One side cover of our robot's wrist has a round hole over the wrist axis, 72.4 mm across in 2 mm sheet. Design what closes it for good. The closure must be splash-tight and survive bumps against workpieces.

The datum is the hole's centre on the cover's outer face. The sheet ends in a radius of 49.5 mm about it. Two M3 button-head screws, with heads 5.7 mm across and 1.65 mm high, hold the sheet at radius 45, at 150° and 240°. They must come out with your piece in place. Inside, a turning shaft ends 1.5 mm below the sheet's inner face. Outside there are 10 mm of room.

Yearly need: 300.

The closure never comes off its sheet, so it needs no screws and can be bonded. That also seals the hole. A round piece in these numbers is turned, here from 6061-T6, and powder coated.

A 72 mm spigot centres it in the hole with 0.2 mm of play all round. The spigot is 2 mm long, flush with the inside of the sheet, so the 1.5 mm to the turning shaft is kept.

The flange is 90 mm across and 4 mm thick. It overlaps the sheet by 8.8 mm for the adhesive, 4.8 mm at the notches, and stays 4.5 mm inside the sheet's edge. A 1 mm chamfer on its rim lets workpieces slide off.

The two M3 screws lie right at the flange's edge. An 8 mm notch at each clears the 5.7 mm head, so the sheet comes off with the cap on it.

The part in build123d (millimetres):

```python
"""J5 cap."""

import math
from dataclasses import dataclass
from build123d import *

LEAD_IN = 0.5


def at_z(z, way=1, x=0, y=0):
    return Plane((x, y, z), x_dir=(1, 0, 0), z_dir=(0, 0, way))


def polar(radius, angle):
    return radius * math.cos(math.radians(angle)), radius * math.sin(math.radians(angle))


def turned(profile, plane=Plane.XY):
    """A profile of (radius, height) or (radius, height, corner radius) revolved about the plane's normal."""
    with BuildPart() as body:
        with BuildSketch(Plane(plane.origin, plane.x_dir, -plane.y_dir)) as section:
            with BuildLine():
                Polyline([point[:2] for point in profile], close=True)
            make_face()
            for point in profile:
                if len(point) == 3:
                    fillet(section.vertices().sort_by_distance(point[:2])[0], point[2])
        revolve(axis=Axis(plane.origin, plane.z_dir))
    return body.part


def cut(*shapes):
    add(list(shapes), mode=Mode.SUBTRACT)


@dataclass(frozen=True)
class Bore:
    """A flat-bottomed or through bore under its mouth. A fit has a lead-in; cored is the hole that is there before."""
    mouth: Plane
    d: float
    depth: float
    fit: bool = False
    through: bool = False
    cored: float = 0
    points: tuple = ((0, 0),)

    def solids(self):
        r = self.d / 2
        lead = [(r + LEAD_IN, 0), (r, -LEAD_IN)] if self.fit else [(r, 0)]
        hole = turned([(0, 0), *lead, (r, -self.depth), (0, -self.depth)])
        return [self.mouth.location * Pos(x, y) * hole for x, y in self.points]


def machine(*features):
    cut(*(solid for feature in features for solid in feature.solids()))


COVER_THICK = 2


def solid_blank(outside):
    return turned([(0, outside[0][1]), *outside, (0, outside[-1][1])])


CAP_D, CAP_THICK, CAP_SPIGOT = 90, 4, 72
CAP_NOTCHES = (polar(CAP_D / 2, 150), polar(CAP_D / 2, 240))
CAP_PROFILE = [(CAP_SPIGOT / 2 - LEAD_IN, -COVER_THICK), (CAP_SPIGOT / 2, LEAD_IN - COVER_THICK), (CAP_SPIGOT / 2, 0), (CAP_D / 2, 0),
               (CAP_D / 2, CAP_THICK - 1), (CAP_D / 2 - 1, CAP_THICK)]
CAP_CUTS = (Bore(at_z(CAP_THICK), 8, CAP_THICK + 0.1, points=CAP_NOTCHES),)

with BuildPart() as cap:
    add(solid_blank(CAP_PROFILE))
    machine(*CAP_CUTS)

result = cap.part
```
